- Needed: 1,200 a year, eight to a robot.
- Job: hangs a shell panel's upper edge from a deck. The panel comes off for service, again and again.
- Datum: a vertical screw axis, 210 mm from the robot's own axis, and the deck's underside.
- The deck has a 4.5 mm hole on the screw axis. The screw comes from above.
- The panel is 3 mm ASA with an inside radius of 222 mm. It stands upright outside the deck and runs well below it. Nothing may show on its outside.
- Load: up to 90 N pulling the panel outward, a strong tug with one hand.
- Indoors, wiped with disinfectant.

Since nothing may show outside, the lug is bonded to the panel, and moulding it in the same ASA lets solvent cement join the two. At 1,200 a year one small mould is worth having.

The pad is 24 mm wide and 22 mm high and follows the panel's inside. Its rounded edges leave about 21.6 mm of the width to the bond, and 90 N on those 475 mm² is 0.19 MPa. An 11 mm boss stands on the screw axis, tied to the pad by a 3 mm web. The pull puts a mean tension of about 90/(3 × 22) = 1.4 MPa on the web. A solid block would be thick and would sink as it cooled.

The boss has a 5 mm bore for a heat-set M4 insert, because a thread cut in the plastic would wear with each removal. Below the insert the bore is cored right through.

The outer sides have 0.6 degrees of draft downward from the deck's face. This leaves about 0.2 mm behind the pad's foot, which the cement must fill. It has to be a thickened one, with ASA dissolved in it, as plain solvent doesn't fill a gap.

The model, in CadQuery:

```python
"""Shell lug. A pad that is bonded inside a panel, with a boss on a web that hangs from the sensor deck. The origin is the insert's mouth."""

import cadquery as cq

INSERT_D, INSERT_L = 5, 6  # M4 heat-set insert
BASE_R, PANEL_T = 225, 3
LUG_R, LUG_W, LUG_H, LUG_DRAFT = 210, 24, 22, 0.6  # screw circle, width, height, degrees

inside = BASE_R - PANEL_T
web = inside - LUG_R - 1
plan = (
    cq.Sketch()
    .push([cq.Location(cq.Vector(-LUG_R, 0, 0), cq.Vector(0, 0, 1), 180)])
    .circle(inside)
    .circle(inside - PANEL_T, mode="s")
    .reset()
    .rect(2 * LUG_W, LUG_W, mode="i")
    .circle(INSERT_D + 0.5)
    .push([(web / 2, 0)])
    .rect(web, PANEL_T)
    .reset()
    .clean()
    .vertices()
    .fillet(1.2)
    .reset()
)

# cored from below
core = (
    cq.Workplane("XY")
    .workplane(offset=-INSERT_L - 1)
    .circle(INSERT_D / 2)
    .extrude(-LUG_H, taper=-2 * LUG_DRAFT)
)

lug = (
    cq.Workplane("XY")
    .placeSketch(plan)
    .extrude(-LUG_H, taper=LUG_DRAFT)
    .faces(">Z")
    .workplane(origin=(0, 0, 0))
    .hole(INSERT_D, INSERT_L + 1)
    .cut(core)
)

result = lug
```
